Arms, head drive and covers of a robot hang on this plate. The origin is on the head's turning axis, y to the rear. Frame feet sit below, M6 at (±59 and ±101, ±62). Arm hangers, 64 mm wide, are screwed below with M5 at (±114, ±20); each brings 31 N m. The head's 44 mm bearing housing passes through and must shift 0.5 mm each way in y; its M4 screws enter from above on a 53 mm circle, at 45° to the axes. A pinion drive hangs on M4 at (±27, 45) and (0, 72), two stops on M6 at (±41.5, −6), and an M5 × 0.5 sensor screws in at (0, −39), its cable passing at (0, −68). Eight cover brackets are screwed on from above, M4 at radius 130.6, 68°, 112°, 135° and 165° either side of the front. Covers leave radius 151, and 144 in front. 300 a year.

Arm pull governs the thickness. If only the hanger's 64 mm width resists, less two 5.5 mm screw holes, 31 N m in 5 mm plate gives 31,000 / (53 × 5² / 6) = 140 MPa, against about 190 MPa for 5052-H32. That is at the hanger's screws. 36 mm further in, a 44 mm hole leaves only 20 mm of this strip, which alone would see 372 MPa and yield. The plate beside it must help: spreading at 45°, the load has by then reached the feet's screw rows, 124 mm apart, and less the hole that gives 31,000 / (80 × 5² / 6) = 93 MPa. Five millimetres also gives M4 screws enough thread, so the twelve for bearing housing and cover brackets are tapped straight into the plate.

A 146 mm radius leaves 5 mm to the covers. In front a full circle would touch the cover at 144 mm, so the plate is cut straight at y −120.

The central opening is 44.2 mm wide but 45.2 mm long in y. The housing can slide toward the pinion to set the gears' backlash, and is then drawn tight. Hangers, feet, stops and pinion drive pass their screws through clearance holes from above. The sensor's fine thread is cut in a jig after the laser. A 16 mm hole passes its cable with a grommet. Three 44 mm holes lie at (0, 108) and (±78, 0).

The model, in build123d:

```python
"""Shoulder plate."""

import math
from build123d import *

WALL = 3  # vacuum-formed covers and the chest cover
BASE_R, TORSO_R = 254, 154
TUCK_Z, TUCK_R = 140, 1100  # the base ring draws in below this height
BELL_Z, BELL_R, FLARE_R, TAPER = 190, 1400, 1200, 12.5  # the bell: convex arc, cone, concave arc
SHOULDER_Z = 973
FOOT_PITCH = 42
UPPER_PITCH = (160, 124)
NECK_Z, NECK_T, NECK_R, NECK_FRONT = 1023, 5, 146, -120  # the shoulder plate
NECK_TOP = NECK_Z + NECK_T
TAB_W = 20
TAB_HOLE = 20
BOND = 0.06
TORSO_ARCS = (68, 112)
NAPE_ARCS = (135, 165)
PAN_WAY = (0, -68)
PAN_WAY_D = 16
PAN_RANGE = 60
OVERRUN = 5
HOUSING_X = 122
HOUSING_L = 24
HOUSING_FLANGE = (66, 6)
HOUSING_PCD = 54
HOUSING_END = HOUSING_X + HOUSING_L
HANGER_X = HOUSING_END - HOUSING_FLANGE[1]
HANGER_FOOT = 36
HANGER_PITCH = 40
HOME_SWITCH = (5, 26)
PAN_PIN = (8, 32)
STOP_POST = (16, 27)
PAN_STOP_R = 42
MODULE = 1
GEAR_TEETH = 60
PINION_TEETH = 30
GEAR_CENTRES = MODULE * (GEAR_TEETH + PINION_TEETH) / 2
PAN_D = 44
PAN_PCD = 53
MESH_SET = 0.5  # the housing slides so far each way, to set the gears' backlash
PAN_TURN = 225
PAN_HOME_R = 39
SIDES = (1, -1)


def sin(degrees):
    return math.sin(math.radians(degrees))


def cos(degrees):
    return math.cos(math.radians(degrees))


def tan(degrees):
    return math.tan(math.radians(degrees))


def grid(dx, dy, x=0, y=0):
    """The corners of a rectangle about (x, y)."""
    return [(x + i * dx / 2, y + j * dy / 2) for i in SIDES for j in SIDES]


def polar(radius, angle):
    """A point in plan; angles count from straight ahead toward +x."""
    return radius * sin(angle), -radius * cos(angle)


def bolt_circle(diameter):
    return [polar(diameter / 2, a) for a in (45, 135, 225, 315)]


CONE_Z = BELL_Z + BELL_R * sin(TAPER)
CONE_R = BASE_R - BELL_R * (1 - cos(TAPER))
FLARE_Z = CONE_Z + (CONE_R - TORSO_R - FLARE_R * (1 - cos(TAPER))) / tan(TAPER)
WAIST_END = FLARE_Z + FLARE_R * sin(TAPER)


def girth(z, inset=0):
    """Radius of the round body at height z, on a surface that lies inset below the skin."""
    if z < TUCK_Z:
        return BASE_R - TUCK_R + math.sqrt((TUCK_R - inset) ** 2 - (TUCK_Z - z) ** 2)
    if z < CONE_Z - inset * sin(TAPER):
        return BASE_R - BELL_R + math.sqrt((BELL_R - inset) ** 2 - max(z - BELL_Z, 0) ** 2)
    if z < FLARE_Z - inset * sin(TAPER):
        return CONE_R - (z - CONE_Z) * tan(TAPER) - inset / cos(TAPER)
    return TORSO_R + FLARE_R - math.sqrt((FLARE_R + inset) ** 2 - max(WAIST_END - z, 0) ** 2)


def both_sides(arcs):
    return [s * a for a in arcs for s in SIDES]


def facing(angle, radius, z):
    """A place whose x points outward at that angle."""
    return Pos(*polar(radius, angle), z) * Rot(0, 0, angle - 90)


def tab_radius(z0, z_pad, lean):
    """Where the corner of a bracket stands, so that its flat pad lies a bond line inside the round wall."""
    wall = girth(z_pad, WALL)
    return wall + (z_pad - z0) * tan(lean) - TAB_W ** 2 / 8 / wall - BOND


TORSO_TAB_R = tab_radius(NECK_TOP, NECK_TOP, 0)
TORSO_TABS, NAPE_TABS = [[facing(a, TORSO_TAB_R, NECK_TOP) for a in both_sides(arcs)] for arcs in (TORSO_ARCS, NAPE_ARCS)]
ARMS = [Pos(0, 0, SHOULDER_Z) * Rot(0, 0, a) for a in (0, 180)]
PAN_DRIVE = Pos(0, GEAR_CENTRES, 0) * Rot(0, 0, PAN_TURN)
PAN_POSTS = [p for p in bolt_circle(HOUSING_PCD) if (PAN_DRIVE * Pos(*p)).position.Y > GEAR_CENTRES - 1]  # the pan gear is in the way of a fourth


def carried(places, points):
    """Plan positions of points that stand at each of the places."""
    return [tuple((place * Pos(*p)).position)[:2] for place in places for p in points]


def tab_holes(places):
    return carried(places, [(-TAB_HOLE, 0)])


def foot_holes(pitch):
    return [(x + s * FOOT_PITCH / 2, y) for x, y in grid(*pitch) for s in SIDES]


HANGER_FIXINGS = [(HANGER_X - HANGER_FOOT + 10, s * HANGER_PITCH / 2) for s in SIDES]
PAN_STOPS = [polar(PAN_STOP_R, s * (PAN_RANGE + OVERRUN + math.degrees(math.asin((PAN_PIN[0] + STOP_POST[0]) / 2 / PAN_STOP_R)))) for s in SIDES]


def cut_round(*patterns):
    """Circles for a plate's sketch, from pairs of diameter and places."""
    return [Pos(*p) * Circle(d / 2, mode=Mode.PRIVATE) for d, places in patterns for p in places]


with BuildPart() as plate:
    with BuildSketch():
        Circle(NECK_R)
        split(bisect_by=Plane.XZ.offset(-NECK_FRONT), keep=Keep.BOTTOM)
        SlotCenterToCenter(2 * MESH_SET, PAN_D + 0.2, rotation=90, mode=Mode.SUBTRACT)
        add(cut_round((PAN_WAY_D, [PAN_WAY]), (HOME_SWITCH[0], [(0, -PAN_HOME_R)]), (44, [(0, 108), (78, 0), (-78, 0)]),
                      (6.6, foot_holes(UPPER_PITCH) + PAN_STOPS), (5.5, carried(ARMS, HANGER_FIXINGS)), (4.5, carried([PAN_DRIVE], PAN_POSTS)),
                      (4, bolt_circle(PAN_PCD) + tab_holes(TORSO_TABS + NAPE_TABS))), mode=Mode.SUBTRACT)
    extrude(amount=NECK_T)

result = plate.part
```
